This piece joins a servo motor to the hub of a robot's upper arm and closes the reducer's grease room. The motor must come out through a bearing stub without disturbing the reducer.

Datum: the motor's axis and the hub's inner face; angles are from the middle of one motor side.
- Hub: 64 mm H7 bore, 9.5 mm deep, with four M4 threads on a 72 mm circle at 75, 105, 255 and 285°. The bore's mouth widens to 65.8 mm, at 30° to the axis, to lead an O-ring in.
- Reducer screw heads lie sunk in the same face, on a 77 mm circle.
- Motor: 60 mm square, 1.5 kg, with a 50 mm pilot 3 mm high and four M5 screws on a 70 mm circle at 45°. The screws reach 7 mm past its flange. Its mounting face lies 8 mm from the hub face. Its shaft carries the reducer's wave generator, 61.8 mm across, which comes out with it through the hub's bore; the rest of the reducer stays.
- Two M4 studs, 8 mm long, for posts beside the motor, at 35.5 mm radius, 0 and 180°.
- The way out is a bore of 84 mm.
- Motor torque up to 3.8 N m; grease on one side; 0 to 45 °C outside.
- 300 needed yearly.

Everything here is round and concentric, so the piece is turned from 6061 tube and then drilled and tapped. Motor pilot and hub spigot share one axis.

The flange is 82 mm across, which leaves 1 mm all round in the 84 mm bore. It is 8 mm thick, as the motor's position asks, and gives the M5 screws 7 mm of thread. A spigot of 63.97 mm, 7 mm long, slides into the hub. Its groove, 61.6 mm across, squeezes a 1.5 mm O-ring to 1.2 mm and keeps the grease from passing between spigot and hub. The motor's face has no ring: it is joined to the flange with anaerobic flange sealant, or grease would creep out past the pilot.

The four fixing holes match the hub's threads. At 75° on a 36 mm radius, an M4 head begins 31.3 mm from the axis, while the motor's side lies at 30, so a key reaches it with the motor fitted. Undoing these four frees motor and adapter together, and the reducer's screws stay tight beneath the flange. Two more M4 threads take the posts.

The model, in build123d:

```python
"""J2 adapter."""

import math
from collections import namedtuple
from build123d import *

Frame = namedtuple("Frame", "side corner flange pilot pilot_high circle screw holes shaft shaft_long notch")
FRAME_60 = Frame(60, 79, 7, 50, 3, 70, 5, 4, 14, 30, 9)
PITCH = {2.5: 0.45, 3: 0.5, 4: 0.7, 5: 0.8, 10: 1.5, 12: 1}
CLEAR = {2.5: 2.9, 3: 3.4, 4: 4.5, 5: 5.5}  # ISO 273
SLIP = 0.03
J2_WEB_BORE = 64
J2_ADAPTER = (82, 8, 7)
J2_ADAPTER_CIRCLE = 72
J2_ADAPTER_TURNS = (75, 105, 255, 285)
HOOD_SCREWS = [(35.5, 0), (-35.5, 0)]


def chain(circles, inset=0.0):
    """A closed outline that runs counter-clockwise round circles (x, y, r) and along their tangents; a negative r is a hollow."""
    ring = [(Vector(x, y), r - inset) for x, y, r in circles]
    normals = []
    for (a, ra), (b, rb) in zip(ring, ring[1:] + ring[:1]):
        normals.append(math.atan2((b - a).Y, (b - a).X) - math.acos(max(-1, min(1, (ra - rb) / (b - a).length))))
    on = lambda k, turn: ring[k][0] + Vector(math.cos(turn), math.sin(turn)) * ring[k][1]
    edges = []
    for k, (_, r) in enumerate(ring):
        a, b = normals[k - 1], normals[k]
        sweep = (b - a) % math.tau if r > 0 else -((a - b) % math.tau)
        edges.append(Edge.make_three_point_arc(on(k, a), on(k, a + sweep / 2), on(k, b)))
        edges.append(Edge.make_line(on(k, b), on((k + 1) % len(ring), b)))
    return Wire(edges)


def stack(circles, levels, plane=Plane.XY):
    """A body with straight flanks through one outline at levels (height on the plane, inset)."""
    if len(levels) == 2 and levels[0][1] == levels[1][1]:
        return Solid.extrude(Face(plane.offset(levels[0][0]) * chain(circles, levels[0][1])), plane.z_dir * (levels[1][0] - levels[0][0]))
    return Solid.make_loft([plane.offset(height) * chain(circles, inset) for height, inset in levels], ruled=True)


def prism(circles, a, b, plane=Plane.XY, inset=0.0):
    return stack(circles, [(a, inset), (b, inset)], plane)


def lathe(points, plane=Plane.XY):
    """A body of revolution about the plane's normal, from (radius, height) points."""
    return plane * Solid.revolve(Face(Wire.make_polygon([(r, 0, z) for r, z in points])), 360, Axis.Z)


def rod(d, a, b, plane=Plane.XY, at=(0, 0)):
    return plane * (Pos(*at, min(a, b)) * Solid.make_cylinder(d / 2, abs(b - a)))


def block(x0, x1, y0, y1, z0, z1):
    return Pos(min(x0, x1), min(y0, y1), min(z0, z1)) * Solid.make_box(abs(x1 - x0), abs(y1 - y0), abs(z1 - z0))


WAYS = {"+X": ((0, 1, 0), (1, 0, 0)), "-X": ((0, -1, 0), (-1, 0, 0)), "+Y": ((-1, 0, 0), (0, 1, 0)), "-Y": ((1, 0, 0), (0, -1, 0)), "+Z": ((1, 0, 0), (0, 0, 1)), "-Z": ((1, 0, 0), (0, 0, -1))}
ORIGIN, CENTRE = (0, 0, 0), [(0, 0)]


def side(way, level, centre=ORIGIN):
    """The plane that looks along way, so far from a joint's centre."""
    across, out = WAYS[way]
    return Plane(Vector(centre) + Vector(out) * level, x_dir=across, z_dir=out)


def circle(d, turns):
    """Points on a bolt circle: so many, evenly from half a step, or at these angles."""
    turns = [(k + 0.5) * 360 / turns for k in range(turns)] if isinstance(turns, int) else turns
    return [(d / 2 * math.cos(math.radians(a)), d / 2 * math.sin(math.radians(a))) for a in turns]


def places(plane, points=CENTRE, spin=0):
    return [plane.location * Pos(x, y) * Rot(0, 0, spin) for x, y in points]


Cut = namedtuple("Cut", "kind name plane at size depth above lead angle", defaults=(0, 0, 90))
POINT = math.tan(math.radians(20))  # a carbide drill's point


def holes(name, plane, at, d, depth, above=0, blind=False):
    return Cut("blind" if blind else "drill", name, plane, at, d, depth, above)


def tapped(name, plane, at, m, depth, blind=True):
    return Cut("blind tap" if blind else "tap", name, plane, at, m, depth)


def drilled_depth(cut):
    """How deep the full diameter of the drill goes."""
    return cut.depth + {"blind tap": 3 * PITCH.get(cut.size, 1), "blind ream": 1}.get(cut.kind, 0)


def drill_size(cut):
    return round(cut.size - PITCH[cut.size], 2) if "tap" in cut.kind else round(cut.size - 0.2, 1) if "ream" in cut.kind else cut.size


def removed(cut):
    """The metal that one feature takes away."""
    top = cut.above + 0.2
    if cut.kind == "face":
        x0, y0, x1, y1 = cut.size
        return [cut.plane * block(x0, x1, y0, y1, 0, top)]
    if cut.kind == "land":
        (x0, y0, x1, y1), boss = cut.size
        return [cut.plane * block(x0, x1, y0, y1, -cut.depth, top).cut(*[rod(boss, -cut.depth - 1, 1, at=at) for at in cut.at])]
    if cut.kind == "mark":
        half = cut.depth + top
        return [stack([(*at, half) for at in cut.at], [(0.04 - cut.depth, half - 0.04), (top, 0)], cut.plane)]
    if cut.kind == "pocket":
        return [prism([(x + u, y + v, r) for u, v, r in cut.size], -cut.depth, top, cut.plane) for x, y in cut.at]
    r, low = cut.size / 2, -cut.depth
    if cut.kind == "sink":
        return [place * lathe([(0, low), ((r + cut.lead) * (1 + top / cut.depth), top), (0, top)]) for place in places(cut.plane, cut.at)]
    mouth = [(r, -cut.lead / math.tan(math.radians(cut.angle / 2))), (r + cut.lead, 0), (r + cut.lead, top)] if cut.lead else [(r, top)]
    if "blind" in cut.kind:
        core, end = drill_size(cut) / 2, -drilled_depth(cut)
        floor = [(0, end - core * POINT), (core, end), *([(core, low), (r, low)] if core < r else [])]
    else:
        floor = [(0, low), (r, low)]
    tool = lathe([*floor, *mouth, (0, top)])
    return [place * tool for place in places(cut.plane, cut.at)]


def machine(*setups):
    """Cuts the features of each set-up into the piece that is being built."""
    for cuts in setups:
        for cut in cuts:
            add(removed(cut), mode=Mode.SUBTRACT)


Turned = namedtuple("Turned", "outside inside grooves inner_grooves edge", defaults=((), (), (), 0.4))


def contour(steps, edge, way):
    """(radius, z) points along steps, with every proud corner chamfered; way is 1 outside and -1 inside."""
    points = []
    for k, (d, a, b) in enumerate(steps):
        for z, other, inward in ((a, steps[k - 1] if k else None, 1), (b, steps[k + 1] if k + 1 < len(steps) else None, -1)):
            rise = way * (d - other[0]) / 2 if other and other[0] else 2 * edge
            size = min(edge, rise / 2) if rise > 0 and d else 0
            points += [(d / 2 - way * size, z), (d / 2, z + inward * size)][::inward] if size else [(d / 2, z)]
    return points


def turn(shape):
    """Revolves a turned piece's section and sinks its grooves."""
    first, last = shape.outside[0][1], shape.outside[-1][2]
    inside = contour(shape.inside, shape.edge, -1) if shape.inside else [(0, first), (0, last)]
    add(lathe(contour(shape.outside, shape.edge, 1) + inside[::-1]))
    for d, a, b in shape.grooves:
        add(ring(d, d + 6, a, b), mode=Mode.SUBTRACT)
    for d, a, b in shape.inner_grooves:
        add(rod(d, a, b), mode=Mode.SUBTRACT)


def ring(inside, outside, a, b):
    return lathe([(inside / 2, a), (outside / 2, a), (outside / 2, b), (inside / 2, b)])


def motor_screws(frame):
    return circle(frame.circle, [45 + 360 * k / frame.holes for k in range(frame.holes)])


J2_ADAPTER_SCREWS = circle(J2_ADAPTER_CIRCLE, J2_ADAPTER_TURNS)


def ring_groove(d, cord, at):
    """An O-ring's groove in a spigot of diameter d: squeezed by a fifth, filled to 74%."""
    return round(d - 1.6 * cord, 1), at - 2 / 3 * cord, at + 2 / 3 * cord


J2_ADAPTER_GROOVE = ring_groove(J2_WEB_BORE, 1.5, J2_ADAPTER[2] - 2.5)
J2_ADAPTER_SHAPE = Turned([(J2_ADAPTER[0], -J2_ADAPTER[1], 0), (J2_WEB_BORE - SLIP, 0, J2_ADAPTER[2])], [(FRAME_60.pilot, -J2_ADAPTER[1], J2_ADAPTER[2])], [J2_ADAPTER_GROOVE])
J2_ADAPTER_HOLES = [
    holes("fixing screws", side("-Z", J2_ADAPTER[1]), J2_ADAPTER_SCREWS, CLEAR[4], J2_ADAPTER[1] + 0.5),
    tapped("posts", side("-Z", J2_ADAPTER[1]), HOOD_SCREWS, 4, J2_ADAPTER[1] + 0.5, blind=False),
    tapped("motor screws", side("-Z", J2_ADAPTER[1]), motor_screws(FRAME_60), 5, J2_ADAPTER[1] + 0.5, blind=False)]


def turned(shape, *setups):
    with BuildPart() as p:
        turn(shape)
        machine(*setups)
    return p.part


result = turned(J2_ADAPTER_SHAPE, J2_ADAPTER_HOLES)
```
